In a two-finger gripper, one finger is driven and turns the other through a pair of gears; this is the gear on the second finger. The pivots are 33 mm apart, and the mating gear has module 1, 33 teeth and a 20° pressure angle. With the fingers straight, that gear has a tooth on the line between the pivots. This finger's shaft ends in a hexagon 5 mm across flats, with a corner on the same line. From there the finger turns 34° open and 12° shut. The gear runs in a slot 4.5 mm wide between two plates. A stalled servo puts 2.8 N m through it when both fingers grip equally, and 5.6 N m when this finger alone is blocked. Play at the fingertips should be small. It works indoors, among dust from foam blocks. A year's need is 2,000.

Equal and opposite motion needs the same 33 teeth. The finger turns only 46°, or 4.2 tooth pitches, so six teeth are enough, and the rest of the wheel is left away.

At 5.6 N m the tooth force is 5600/16.5 = 340 N. On a face 4 mm wide the root sees about 340/(4 x 1 x 0.37) = 230 MPa, which case-hardened 16MnCr5 still bears. Hobbed teeth with a hardened case also resist wear by dust. The 4 mm width leaves 0.5 in the slot.

The mating gear has a tooth on the centre line, so this one needs a gap there. I turn its hexagon by half a pitch, 5.5°, against the teeth, and the shaft can stay as it is.

The hexagon is 0.03 mm under size and pressed on, which leaves no play on the shaft. A round hub of 6 mm radius gives it 3.1 mm of wall at the corners.

CAD program (build123d, mm):

```python
"""Follower sector."""

import math
from build123d import *

MODULE = 1
FINGER_TEETH = 33
BACKLASH = 0.05
GEAR_T = 4
GEAR_HUB, FOLLOWER_TURN = 6, 180 / FINGER_TEETH
FOLLOWER_SECTOR = (-4, 1)
DRIVE_HEX = 5
DRIVE_PRESS = 0.03


def profile(*corners, mode=Mode.ADD):
    """A polygon; a corner's third number is its radius."""
    if sum(a[0] * b[1] - b[0] * a[1] for a, b in zip(corners, corners[1:] + corners[:1])) < 0:
        corners = corners[::-1]
    with BuildSketch(mode=Mode.PRIVATE) as shape:
        Polygon(*[c[:2] for c in corners], align=None)
        for x, y, radius in (c for c in corners if len(c) == 3):
            fillet(shape.vertices().sort_by_distance((x, y, 0))[0], radius)
    add(shape.sketch, mode=mode)


def polar(radius, degrees):
    return radius * math.cos(math.radians(degrees)), radius * math.sin(math.radians(degrees))


def hex_points(turn):
    """The broached hexagon that is pressed on a finger shaft."""
    return [polar((DRIVE_HEX - DRIVE_PRESS) / 2 / math.cos(math.radians(30)), turn + 60 * k) for k in range(6)]


def sector_teeth(teeth, first, last):
    """A wedge of a 20 degree involute gear; tooth 0 lies on x."""
    pitch, step = MODULE * teeth / 2, 360 / teeth
    base, root, tip = pitch * math.cos(math.radians(20)), pitch - 1.25 * MODULE, pitch + MODULE
    involute = lambda r: math.degrees(math.sqrt((r / base) ** 2 - 1) - math.acos(base / r))
    half = lambda r: step / 4 - math.degrees(BACKLASH / 2 / pitch) + involute(pitch) - involute(max(r, base))
    with BuildLine(mode=Mode.PRIVATE) as rim:
        start = polar(root, (first - 0.5) * step)
        Line((0, 0), start)
        for middle in (k * step for k in range(first, last + 1)):
            rise, fall = ([polar(r, middle + way * half(r)) for r in (root, pitch, tip)] for way in (-1, 1))
            Line(start, rise[0])
            ThreePointArc(*rise)
            RadiusArc(rise[2], fall[2], -tip)
            ThreePointArc(*fall[::-1])
            start = fall[0]
        Polyline(start, polar(root, (last + 0.5) * step), (0, 0))
    make_face(rim.edges())


def add_hub(sector):
    """The round hub of a sector, blended into its wedge."""
    Circle(GEAR_HUB)
    ends = [v for line in sector.edges().filter_by(GeomType.LINE) for v in line.vertices()]
    fillet([v for v in ends if abs(Vector(v).length - GEAR_HUB) < 1e-3], 1)


with BuildPart() as gear:
    with BuildSketch() as sector:
        sector_teeth(FINGER_TEETH, *FOLLOWER_SECTOR)
        add_hub(sector)
        profile(*hex_points(-FOLLOWER_TURN), mode=Mode.SUBTRACT)
    extrude(amount=GEAR_T)

result = gear.part
```
